We need the roof of a palm-sized indoor toy quadcopter, 200,000 a year. Datum: body centre on the frame's top plane; y to the tail, z up, mm.

- Frame: 46 by 74.8. Propellers sweep 18.9 radius about (±33.75, ±27.75).
- Screws, 1.4 mm, from below at (±19.2, 0) and (±7, −31.7), reaching z 3. The frame's seats there lie at z −1, in 3.4 bores.
- Tail hook on the frame: 4 wide, back at y 36.35, barb 0.7 proud from z 3.2 to 4.4.
- Nose lamp: 5 across, along y at z 0, half sunk in the frame; flange from y −31.25 to −30.25.
- A separate top cover, 22 by 34.4 and 0.8 thick, sits centred in the roof. Its snap tabs, 5 wide, have barbs out to x ±11.5 with tops at z 7.15.
- Four guard rings: their covers, 3 wide with tops at z 0, enter the frame's long sides under the roof's rim, each along a line from (±31.3, ±4.5) to (±18.9, ±10).
- Wiring reaches z 10.5; nothing may pass z 24.

A hand presses 20 N on the roof at y 23.

Polypropylene keeps a flying part light and lets the tail spring over the hook. It is injection moulded with a 0.75 wall, folded into a flat spine 14.7 wide, 43° shoulders and steeper ends, since folds stiffen a thin roof against the hand.

The flanks are hollowed to 21.1 radius, 2.2 clear of the blades. Four 3.2 bosses run from the roof down to z −1 and stand in the frame's bores. Their 1.15 pilots give each screw 4 mm of bite. The tail needs no screw: a window 4.4 wide takes the hook, with 0.25 below its barb. That window costs the mould its only slide.

The cover's seat is sunk into the roof round a hatch of 22.2 by 24. A catch 8 wide hangs at each side with its underside at z 7.4, which leaves the barbs 0.25. At the nose, half a bore of 5.1 closes over the lamp, and a rib in front of its flange keeps it from sliding out.

The part in CadQuery (millimetres):

```python
"""Upper shell. Faceted roof with the canopy's seat and four screw bosses.

The canopy is the brief's top cover. Heights here count from 21 below the brief's datum, so its z 0 is FRAME_Z1.
"""

from math import cos, radians, sin, sqrt, tan
import cadquery as cq

PITCH_X, PITCH_Y = 67.5, 55.5
ROTOR_X, ROTOR_Y = PITCH_X / 2, PITCH_Y / 2
CORNERS = {"front left": (1, -1), "front right": (-1, -1), "rear right": (-1, 1), "rear left": (1, 1)}
PARTING_Z = 20
FRAME_Z1 = 21
SPINE_Z = 38.5
BODY_L, BODY_W, NOSE_W, FLANK_R = 74.8, 46, 21.2, 21.1
BODY_DRAFT = 2
RIB_DRAFT = 0.5
WALL = 0.75
RIB = 0.8
PLAY = 0.1
SPINE_L, SPINE_W, SHOULDER_SLOPE, NOSE_SLOPE = 56.8, 14.7, 43, 55
PANEL_R, PANEL_STEPS = 25.1, ((16.8, 0.6), (20.2, 1.2))  # inner edge and depth of each step
RECESS_L, RECESS_W, RECESS_R, RECESS_Z = 32.6, 37.6, 6, 28  # the saddle's pocket at the spine's level, and its foot
RECESS_DRAFT, RECESS_DEPTH = 27, 2.2
CANOPY_L, CANOPY_W, CANOPY_R, CANOPY_WALL = 36, 22, 7, 0.8
CANOPY_Z, CANOPY_FLAT, CANOPY_CREASE = SPINE_Z - RECESS_DEPTH, 4.6, 8.7
HATCH_L = 24
CATCH_W = 8
CATCH_Z = 28.4
CATCH_H = 3
BARB_H = 1.2
SNAP_ROOM = 0.25
RING_R, RING_W, FACET, RING_TURN = 23.4, 3, 36, 12
PILOT_D = 1.15
BOSS_D = 3.2
WING_SCREW_X = 19.2
NOSE_SCREW_X = 7
NOSE_SCREW_Y = -31.7
WING_SCREWS = [(s * WING_SCREW_X, 0) for s in (1, -1)]
NOSE_SCREWS = [(s * NOSE_SCREW_X, NOSE_SCREW_Y) for s in (1, -1)]
SHELL_SCREWS = WING_SCREWS + NOSE_SCREWS
WING_PILOT, NOSE_PILOT = 4.6, 9
HOOK_WINDOW = 4.4
HOOK_Z = 24.2
HOOK_FACE = BODY_L / 2 - WALL - 3 * PLAY  # the hook's back, inside the upper shell's wall
LAMP_D = 5
LAMP_L = 8.6
LAMP_FLANGE = 1
LAMP_Y = NOSE_SCREW_Y + RIB / 2 + PLAY / 2 + LAMP_FLANGE
POST_Y = 12.2
BIG = 100


def lean(height, angle):
    return abs(height) * tan(radians(angle))


def span(x0, x1, y0, y1, z0, z1):
    """A block between its faces."""
    return cq.Workplane("XY", origin=(x0, y0, z0)).box(x1 - x0, y1 - y0, z1 - z0, centered=False)


def posts(places, d, z0, z1, draft=RIB_DRAFT):
    """Round posts or holes, d across at z0 and narrowing toward z1."""
    post = cq.Solid.makeCone(d / 2, d / 2 - lean(z1 - z0, draft), z1 - z0, cq.Vector(0, 0, z0))
    return cq.Workplane("XY").pushPoints(places).eachpoint(lambda place: post.moved(place))


def facing_down(x, y, z):
    return cq.Workplane(cq.Plane(origin=(x, y, z), xDir=(1, 0, 0), normal=(0, 0, -1)))


def rib(x0, x1, y0, y1, z0, z1):
    """A rib with its full size at z0, narrowing down to z1."""
    return (
        facing_down((x0 + x1) / 2, (y0 + y1) / 2, z0)
        .rect(abs(x1 - x0), abs(y1 - y0))
        .extrude(z0 - z1, taper=RIB_DRAFT)
    )


def rounded(width, length, radius):
    return cq.Sketch().rect(width, length).vertices().fillet(radius)


def both_sides(half):
    """A section's corners from those of its right half, listed from the bottom up."""
    return [*half, *[(-u, z) for u, z in reversed(half)]]


def above(point, heading, slope, inset=0.0):
    """All that lies outside the plane through a point that falls away toward a heading."""
    out = sin(radians(slope))
    normal = (out * cos(radians(heading)), out * sin(radians(heading)), cos(radians(slope)))
    return (
        cq.Workplane(cq.Plane(origin=point, normal=normal))
        .workplane(offset=-inset)
        .rect(2 * BIG, 2 * BIG)
        .extrude(BIG)
    )


def shoulder_z(x):
    return SPINE_Z - lean(x - SPINE_W / 2, SHOULDER_SLOPE)


def hull(z0, z1, inset=0.0):
    """The body's plan with its four hollow flanks, leaning in from z0 toward z1."""
    x, y = BODY_W / 2 - inset, BODY_L / 2 - inset
    diagonal = (NOSE_W + BODY_L) / 2 - inset * sqrt(2)  # x + y along the slanted sides
    half = [(diagonal - y, -y), (x, x - diagonal), (x, diagonal - x), (diagonal - y, y)]
    rotors = [(a * ROTOR_X, b * ROTOR_Y) for a, b in CORNERS.values()]
    return (
        cq.Workplane("XY", origin=(0, 0, z0))
        .polyline(both_sides(half))
        .close()
        .extrude(z1 - z0, taper=BODY_DRAFT)
        .cut(posts(rotors, 2 * (FLANK_R + inset), z0, z1, -BODY_DRAFT))
    )


def roof(inset=0.0):
    """The upper body: flat spine, shoulders, nose and tail facets and the four corner facets."""
    faces = [((s * SPINE_W / 2, 0, SPINE_Z), 90 - 90 * s, SHOULDER_SLOPE) for s in (1, -1)]
    faces += [((0, s * SPINE_L / 2, SPINE_Z), 90 * s, NOSE_SLOPE) for s in (1, -1)]
    faces += [((a * SPINE_W / 2, b * SPINE_L / 2, SPINE_Z), b * (90 - 45 * a), NOSE_SLOPE) for a, b in CORNERS.values()]
    body = hull(FRAME_Z1, SPINE_Z - inset, inset)
    for point, heading, slope in faces:
        body = body.cut(above(point, heading, slope, inset))
    return body


def recess(more=0.0):
    """The saddle sunk across the roof, grown by a wall's thickness."""
    sink = RECESS_DEPTH + more / cos(radians(SHOULDER_SLOPE))
    grow = more / cos(radians(RECESS_DRAFT)) + lean(1, RECESS_DRAFT)
    crease, edge = CANOPY_CREASE - lean(more, SHOULDER_SLOPE - 5), BODY_W / 2
    saddle = (
        cq.Workplane("XZ")
        .moveTo(0, 0)
        .lineTo(0, CANOPY_Z - more)
        .lineTo(CANOPY_FLAT, CANOPY_Z - more)
        .tangentArcPoint((crease, shoulder_z(crease) - sink), relative=False)
        .lineTo(edge, shoulder_z(edge) - sink)
        .lineTo(edge, 0)
        .close()
        .extrude(BODY_L / 2, both=True)
        .mirror("YZ", union=True)
    )
    return (
        facing_down(0, 0, SPINE_Z + 1)
        .placeSketch(rounded(RECESS_W + 2 * grow, RECESS_L + 2 * grow, RECESS_R + grow))
        .extrude(SPINE_Z + 1 - RECESS_Z, taper=RECESS_DRAFT)
        .cut(saddle)
    )


def canopy_plan(more=0.0):
    return (
        cq.Workplane("XY", origin=(0, 0, FRAME_Z1))
        .placeSketch(rounded(CANOPY_W + 2 * more, CANOPY_L + 2 * more, CANOPY_R + more))
        .extrude(SPINE_Z)
    )


def panel(edge, depth, more=0.0):
    """One step of the sunk panel on each shoulder, grown by a wall's thickness."""
    rounds = (
        cq.Workplane("XY", origin=(0, 0, -BIG / 2))
        .rarray(PITCH_X, PITCH_Y, 2, 2)
        .circle(PANEL_R - more)
        .extrude(BIG)
    )
    return (
        span(edge - more, BODY_W, -POST_Y, POST_Y, FRAME_Z1, SPINE_Z)
        .cut(rounds)
        .intersect(above((SPINE_W / 2, 0, SPINE_Z - depth), 0, SHOULDER_SLOPE, more))
        .mirror("YZ", union=True)
    )


def upper_form(inset=0.0):
    """The upper shell's outside, or a surface so far inside it."""
    form = (
        roof(inset)
        .cut(recess(inset))
        .cut(recess(CANOPY_WALL + inset).intersect(canopy_plan(PLAY + inset)))
    )
    for edge, depth in PANEL_STEPS:
        form = form.cut(panel(edge, depth, inset))
    return form


def lamp_seat():
    """The bore round the nose lamp, half in the frame and half in the upper shell."""
    return (
        cq.Workplane("XZ", origin=(0, LAMP_Y - LAMP_FLANGE / 2, FRAME_Z1))
        .circle(LAMP_D / 2 + PLAY / 2)
        .extrude(LAMP_L)
    )


def ring_point(facets, z):
    """A point on a ring's centre line, so many facets from its middle corner."""
    corner = int(facets // 1)
    start, end = (
        cq.Vector(RING_R * cos(radians(k * FACET)), RING_R * sin(radians(k * FACET)), z) for k in (corner, corner + 1)
    )
    return start + (end - start) * (facets - corner)


def tail_window():
    return span(-HOOK_WINDOW / 2, HOOK_WINDOW / 2, HOOK_FACE, BODY_L, HOOK_Z - SNAP_ROOM, HOOK_Z + BARB_H)


def rim_notches():
    """Keep the upper shell's rim off the four ring covers"""
    top = FRAME_Z1 + 2 * PLAY
    points = [ring_point(k, (PARTING_Z + top) / 2) for k in (-3.99, -3, -2.5)]
    along = points[1] - points[0]
    return (
        cq.Workplane(cq.Plane(origin=points[0], xDir=cq.Vector(0, 0, 1).cross(along), normal=along))
        .rect(RING_W, top - PARTING_Z)
        .sweep(cq.Wire.makePolygon(points), transition="right")
        .rotate((0, 0, 0), (0, 0, 1), RING_TURN)
        .translate((ROTOR_X, ROTOR_Y, 0))
        .mirror("YZ", union=True)
        .mirror("XZ", union=True)
    )


shell = upper_form().cut(upper_form(WALL))

# Hatch under the canopy, with a catch for each of its tabs
edge = CANOPY_W / 2 + PLAY
for s in (1, -1):
    shell = shell.union(rib(s * edge, s * (edge + RIB), -CATCH_W / 2, CATCH_W / 2, CATCH_Z + CATCH_H, CATCH_Z))
shell = shell.cut(canopy_plan(PLAY).intersect(span(-BODY_W, BODY_W, -HATCH_L / 2, HATCH_L / 2, 0, BIG)))

# Bosses, and the rib that holds the lamp down
root = RIB / 2 + lean(SPINE_Z - FRAME_Z1, RIB_DRAFT)
inside = (
    rib(-NOSE_SCREW_X, NOSE_SCREW_X, NOSE_SCREW_Y - root, NOSE_SCREW_Y + root, SPINE_Z, FRAME_Z1)
    .union(posts(SHELL_SCREWS, BOSS_D, PARTING_Z, SPINE_Z, -RIB_DRAFT))
    .intersect(upper_form(WALL / 2).union(span(-BIG, BIG, -BIG, BIG, PARTING_Z, FRAME_Z1)))
)
shell = shell.union(inside)
for places, depth in ((WING_SCREWS, WING_PILOT), (NOSE_SCREWS, NOSE_PILOT)):
    shell = shell.cut(posts(places, PILOT_D, PARTING_Z, PARTING_Z + depth))
shell = shell.cut(lamp_seat()).cut(tail_window()).cut(rim_notches())

result = shell
```
